The cables of a robot's moving carriage arrive through a drag chain. The carriage has to tow the chain's end, just outside its hood. Datum: the right edge of the carriage plate, its top face, and the chain's centre line.

- Carriage plate: aluminium, 15 mm thick; M5 threads are possible.
- Chain: 60 mm wide. Its end link needs a flat seat from 2 to 42 mm outside the edge, 12 mm above the plate's top, with two M5 on the centre line at 12 and 32 mm.
- The hood's wall stands at the edge, with an opening 66 mm wide that reaches 51 mm above the plate's top.
- Cables leave the chain over this part into the hood, and must not chafe.
- Load: about 100 N from chain and cables at 1.6 m/s.
- 300 a year.

The chain's seat lies 12 mm above the carriage plate, so a flat bar 12 mm thick, bolted on top, puts it there without packing or bends. The bar is 75 x 50 mm. It passes through the 66 mm opening with 8 mm on each side, and ends flush with the chain's end link.

Two M5 screws hold it 19 mm inside the edge, 30 mm apart across the chain. Their heads are sunk 5 mm, because the cables slide over this face on their way into the hood. Two plain holes outside take the chain's screws.

The cables cross the top edge of the bar's inner end and the rims of the two counterbores, and would chafe if these were sharp. So that edge and the inner end's two upright corners are rounded to 2 mm, and the rims are chamfered 0.5 mm. The top edge of the outer end isn't rounded, because the chain's link needs its seat flat up to there.

Strength is no issue: 100 N about 41 mm from the screws gives roughly 5 MPa. The thickness follows from the height and the sunk heads. It is milled from 6061 plate, counterbores included.

The part in OpenSCAD (millimetres):

```openscad
// Tow bar. x runs outward from the middle of the carriage plate, whose right edge is at x = 145; y = 0 is the chain's centre line, and z = 0 the plate's top face.

$fn = 96;
eps = 0.01;

CLEARANCE = 5.5;    // M5
COUNTERBORE = 9.5;
SINK = 5;
CHAIN_END = 40;
CHAIN_SCREWS = [10, 30];
FRAME_W = 290;
TOW_SCREWS = [[126, -15], [126, 15]];
TOW_T = 12;
TOW_X = FRAME_W / 2 + 2;

INNER_X = 112;
OUTER_X = TOW_X + CHAIN_END;
WIDTH = 50;
OUTER_R = 3;
INNER_R = 2;
RIM = 0.5;

module plan() {
    hull()
        for (side = [-1, 1]) {
            // outer corners
            translate([OUTER_X - OUTER_R, side * (WIDTH / 2 - OUTER_R)]) circle(OUTER_R);
            translate([INNER_X + INNER_R, side * (WIDTH / 2 - INNER_R)]) circle(INNER_R);
        }
}

// inner end, all but its bottom edge: the cables cross it
module side_profile() {
    hull() {
        translate([INNER_X + INNER_R, TOW_T - INNER_R]) circle(INNER_R);
        translate([INNER_X, 0]) square([INNER_R, TOW_T - INNER_R]);
        translate([INNER_X + INNER_R, 0]) square([OUTER_X - INNER_X - INNER_R + 1, TOW_T]);
    }
}

module blank() {
    intersection() {
        translate([0, 0, -1]) linear_extrude(TOW_T + 2) plan();
        rotate([90, 0, 0]) linear_extrude(WIDTH + 2, center = true) side_profile();
    }
}

module hole() {
    translate([0, 0, -eps]) cylinder(d = CLEARANCE, h = TOW_T + 2 * eps);
}

module counterbored() {
    hole();
    translate([0, 0, TOW_T - SINK]) cylinder(d = COUNTERBORE, h = SINK + eps);
    // rims of the counterbores, under the cables
    translate([0, 0, TOW_T - RIM])
        cylinder(r1 = COUNTERBORE / 2, r2 = COUNTERBORE / 2 + RIM + eps, h = RIM + eps);
}

difference() {
    blank();
    for (p = TOW_SCREWS) translate(p) counterbored();
    for (x = CHAIN_SCREWS) translate([TOW_X + x, 0]) hole();
}
```
